A 7.3 kg battery sits on a thin tray in the base of a mobile robot, and something must keep it there if the robot falls over.
- Datum: middle of the battery's underside, which is also the tray's top. The battery measures 174 in x, 220 in y and 135 in z (mm).
- Two foam pads, 60 x 20 x 6, lie on the battery's top at y = ±95. They should be squeezed by about 2 mm and take up tolerance.
- The battery's sockets occupy x −80 to −50 on its top and must stay free.
- M4 screws go down into the chassis at (±20, ±124). They also hold the tray.
- Worst load: the battery's whole weight, 72 N, pushing away from the tray.
- The battery goes in from above, before this part and before the deck over them.
- Dry, indoors; 600 a year.

A bridge over the battery's length reaches the given screws and touches only the pads. I cut it from 2 mm DC01 steel, bend it four times and zinc plate it; a press brake needs no special tool for this.

It is 64 mm wide, enough for the 60 mm pads, and stays 18 mm clear of the sockets. The legs stand 0.5 mm off each end of the battery. The top's underside is 139 mm up, 4 mm over the battery, so 6 mm pads are squeezed by 2. The pads thus absorb the scatter of the bends, which a metal-to-battery fit wouldn't.

If the robot lies upside down, each pad carries 36 N, 15.5 mm from the leg. On a section of 64 x 2 mm that is 558 / 43 = 13 MPa. The feet turn outward, with 4.5 mm holes that a straight driver reaches from above.

The model, in build123d:

```python
"""Battery strap."""

import math
from build123d import *

Z = Vector(0, 0, 1)
SIDES = (1, -1)  # left, right
CLEAR = {3: 3.4, 4: 4.5, 5: 5.5, 6: 6.6}  # clearance holes, ISO 273
BATTERY, BATTERY_Y, TRAY_T, STRAP_FOOT = (174, 220, 135), 24, 2, 22
BATTERY_PAD = (60, 20, 6)
BATTERY_PAD_SQUEEZE = 2
BATTERY_STRAP_H = BATTERY[2] + BATTERY_PAD[2] - BATTERY_PAD_SQUEEZE
BATTERY_FIX = [(s * 20, BATTERY_Y + t * (BATTERY[1] / 2 + STRAP_FOOT - 8)) for s in SIDES for t in (-1, 1)]


def drill(points, way, d, depth):
    """Holes in the piece being built, from each point along way."""
    add([Solid.make_cylinder(d / 2, depth, Plane(p, z_dir=way)) for p in points], mode=Mode.SUBTRACT)


def rounded_face(plane, corners):
    """A face from corners (x, y) or (x, y, radius)."""
    face = Face(Wire.make_polygon([(c[0], c[1], 0) for c in corners]))
    for x, y, r in (c for c in corners if len(c) > 2):
        face = face.fillet_2d(r, [min(face.vertices(), key=lambda v: math.hypot(v.X - x, v.Y - y))])
    return plane * face


def sheet(plane, corners, t):
    """Adds a flat of sheet that lies on plane."""
    add(Solid.extrude(rounded_face(plane, corners), plane.z_dir * t))


def fold(plane, a, b, t, angle, length=0, corner=3, radius=None):
    """Bends the sheet on plane at its edge a to b (metal on the left), at that inside radius or else t, toward the plane's z if angle is positive.
    Adds the bend and a flange of that length, and gives the flange's plane: origin amid the bend's end, y out along the flange."""
    a, b = plane.from_local_coords((*a, 0)), plane.from_local_coords((*b, 0))
    along, up, radius = (a - b).normalized(), plane.z_dir, radius or t
    axis = Axis(a + up * (radius + t if angle > 0 else -radius), along if angle > 0 else -along)
    add(Solid.revolve(Face(Wire.make_polygon([a, b, b + up * t, a + up * t])), abs(angle), axis))
    turn = Axis((0, 0, 0), axis.direction)
    flange = Plane(axis.position + ((a + b) / 2 - axis.position).rotate(turn, abs(angle)), along, up.rotate(turn, abs(angle)))
    half, tip = (a - b).length / 2, (corner,) if corner else ()
    if length:
        sheet(flange, [(-half, 0), (half, 0), (half, length, *tip), (-half, length, *tip)], t)
    return flange


t, half, span, tall = TRAY_T, 32, BATTERY[1] / 2 + 0.5 - TRAY_T, BATTERY_STRAP_H
top = Plane.XY.offset(tall)
with BuildPart() as strap:
    sheet(top, [(-half, -span), (half, -span), (half, span), (-half, span)], t)
    for s in SIDES:
        leg = fold(top, (s * half, s * span), (-s * half, s * span), t, -90, tall - 3 * t, 0)
        fold(leg, (half, tall - 3 * t), (-half, tall - 3 * t), t, 90, STRAP_FOOT - 2 * t - 0.5)
    drill([(x, y - BATTERY_Y, 0) for x, y in BATTERY_FIX], Z, CLEAR[4], t)

result = strap.part
```
